- Ties the sloping top plate of a robot's mast to the front of an upright. Each robot has two, so the yearly need is 2,000.
- Datum: the corner where the upright's front face meets the plate's underside.
- Upright: 25 mm wide face, with M5 threads on its middle 26 and 44 mm below the datum.
- Top plate: 4.76 mm thick, falls 20° towards the front. It has a 5.5 mm hole 17 mm from the datum, measured along the plate. Its M5 screw enters from above, and nobody can hold a loose nut below.
- Load: a push at the top of the screen lifts the plate here with about 40 N.
- Indoors, under covers.

With no hand free under the plate, the sloping leg carries a pressed-in M5 nut in a 6.4 mm hole. The screw then goes in from above.

Steel sheet of 2.28 mm is enough. 40 N on a 17 mm lever gives 0.68 N m. Beside a screw hole in the lower leg, the 25 mm wide strip still has a section modulus of 17 mm³, so it sees 40 MPa.

The part is laser cut and bent once, so that its legs stand 70° apart and both lie flat on their neighbours. It is as wide as the upright. The lower leg has two 5.5 mm holes for the upright's screws, which stop it from turning. Each leg ends 9 mm past its last hole, with corners rounded to 3 mm. The finish is zinc.

The model, in build123d:

```python
"""Top angle front."""

import math
from build123d import *

SHOULDER_SLOPE = 20
SHEET_T = 2.28
MAST_W = 25
TOP_ANGLE_FIX, TOP_ANGLE_ROWS = 17, (26, 44)
X = Vector(1, 0, 0)
CUT = Mode.SUBTRACT


def grown(points, by, closed=False):
    """A line of points, moved to its left."""
    out = []
    for k, (u, v) in enumerate(points):
        a, b = (points[k - 1], points[(k + 1) % len(points)]) if closed else (points[max(k - 1, 0)], points[min(k + 1, len(points) - 1)])
        way = (Vector(u - a[0], v - a[1]).normalized() if a != (u, v) else Vector()) + (Vector(b[0] - u, b[1] - v).normalized() if b != (u, v) else Vector())
        g = (by(v) if callable(by) else by) * (2 / way.length if way.length > 1.01 else 1)
        out.append((u - way.normalized().Y * g, v + way.normalized().X * g))
    return out


WALL_OF = lambda y: Plane((0, y, 0), x_dir=(1, 0, 0), z_dir=(0, -1, 0))  # x, z on a wall that faces -y, here back to the upright


def holes(places, d, plane=Plane.XY, deep=60):
    with BuildSketch(plane.offset(-deep / 2)) as circles:
        with Locations(*places):
            Circle(d / 2)
    extrude(circles.sketch, deep, dir=plane.z_dir, mode=CUT)


def folded(points, t, width):
    """A strip bent to a radius of one thickness: points (y, z) run along one face, the other face lies to their left."""
    other = grown(points, t)
    with BuildSketch(Plane.YZ.offset(-width / 2)) as section:
        Polygon(*points, *other[::-1], align=None)
        for a, b, c, twin in zip(points, points[1:], points[2:], other[1:]):
            left = (b[0] - a[0]) * (c[1] - b[1]) > (b[1] - a[1]) * (c[0] - b[0])
            for p, r in ((b, 2 * t if left else t), (twin, t if left else 2 * t)):
                fillet(section.vertices().sort_by_distance(p)[0], r)
    extrude(section.sketch, width, dir=X)


def round_ends(part, t, r):
    """Rounds the four corners at the two ends of a bent strip."""
    ends = [f for f in part.faces().filter_by(GeomType.PLANE) if abs(f.normal_at().X) < 0.01 and len(f.edges()) == 4 and abs(min(e.length for e in f.edges()) - t) < 1e-3]
    fillet([e for f in ends for e in f.edges() if abs(e.length - t) < 1e-3], r)


slope = -SHOULDER_SLOPE

way = Vector(0, math.cos(math.radians(slope)), math.sin(math.radians(slope)))
with BuildPart() as part:
    folded([(way.Y * (TOP_ANGLE_FIX + 9), way.Z * (TOP_ANGLE_FIX + 9)), (0, 0), (0, -TOP_ANGLE_ROWS[1] - 9)], SHEET_T, MAST_W)
    round_ends(part, SHEET_T, 3)
    holes([(0, -z) for z in TOP_ANGLE_ROWS], 5.5, WALL_OF(0), 8)
    holes([(0, 0)], 6.4, Plane(way * TOP_ANGLE_FIX, z_dir=X.cross(way)), 8)

result = part.part
```
